- Shuts or opens one stop of an index plate. Driven in, it lets a sprung pin slide past; backed out, it leaves the hole free. It stays in the plate.
- Measured rearward from the plate's front face.
- Hole: 5.9 mm at the face, narrowing to 5.28 mm at 5 mm; then 7 mm diameter; M8 × 1 from 7 to 20 mm.
- Retaining ring behind, at 20 mm. The hole's centre is 40 mm from the plate's axis and the ring covers everything beyond 42.5 mm, so a tool reaches the screw only through the rest.
- Pin: flat end about 4.9 mm across, pressed on with 32 N. It enters an open hole by 3.3 mm.
- Set by hand before each job, among oil and fine chips.
- There are 24 in each head: 36,000 a year.

At 36,000 a year cold heading pays, in a bolt steel made for it, hardened afterwards.

The tip is 5.1 mm across and 5 mm long, so it fits inside the taper without touching its walls. Behind it a 6.7 mm neck lands on the step in the hole, and the tip is then flush with the plate. The gap round it is 0.4 mm at the face, too narrow for the pin's flat end to drop in.

The whole screw is 16 mm long. Backed out until it meets the ring at 20 mm, it leaves 4 mm of hole open, 0.7 mm more than the pin needs. That takes four turns, and all 7 mm of its thread stays engaged at both ends.

A 4 mm hexagon socket, 4 mm deep, faces the rear. Its corners reach 42.3 mm from the plate's axis, just inside the ring's opening.

The part in build123d (millimetres):

```python
"""Masking screw."""

from build123d import *

INDEX_DEPTH = 5
MASK_THREAD, MASK_CORE, MASK_TIP, MASK_L, MASK_PLAIN, MASK_HEX = (8, 1), 7, 5.1, 16, 9, 4
CUT = Mode.SUBTRACT


def nearest(shapes, *points):
    return [min(shapes, key=lambda shape: shape.distance_to(point)) for point in points]


def outline(*corners):
    """A face from its corners (u, v) or (u, v, radius)."""
    with BuildSketch() as sketch:
        with BuildLine():
            Polyline(*[corner[:2] for corner in corners], close=True)
        make_face()
        for u, v, radius in (corner for corner in corners if corner[2:]):
            fillet(nearest(sketch.vertices(), (u, v)), radius)
    return sketch.face()


def half_section(*corners):
    """The half section of a round piece from its corners (diameter, z) or (diameter, z, chamfer)."""
    with BuildSketch() as sketch:
        add(outline(*[(corner[0] / 2, corner[1]) for corner in corners]))
        for d, z, size in (corner for corner in corners if corner[2:]):
            chamfer(nearest(sketch.vertices(), (d / 2, z)), size)
    return Plane.XZ * sketch.face()


tip, neck, d = MASK_TIP, MASK_CORE - 0.3, MASK_THREAD[0]
with BuildPart() as screw:
    revolve(half_section((0, 0), (tip, 0), (tip, INDEX_DEPTH), (neck, INDEX_DEPTH), (neck, MASK_PLAIN - 0.6), (d, MASK_PLAIN),
                         (d, MASK_L, 0.4), (0, MASK_L)))
    with BuildSketch(Plane.XY.offset(MASK_L)):
        RegularPolygon(MASK_HEX / 2, 6, major_radius=False)
    extrude(amount=-MASK_HEX, mode=CUT)

result = screw.part
```
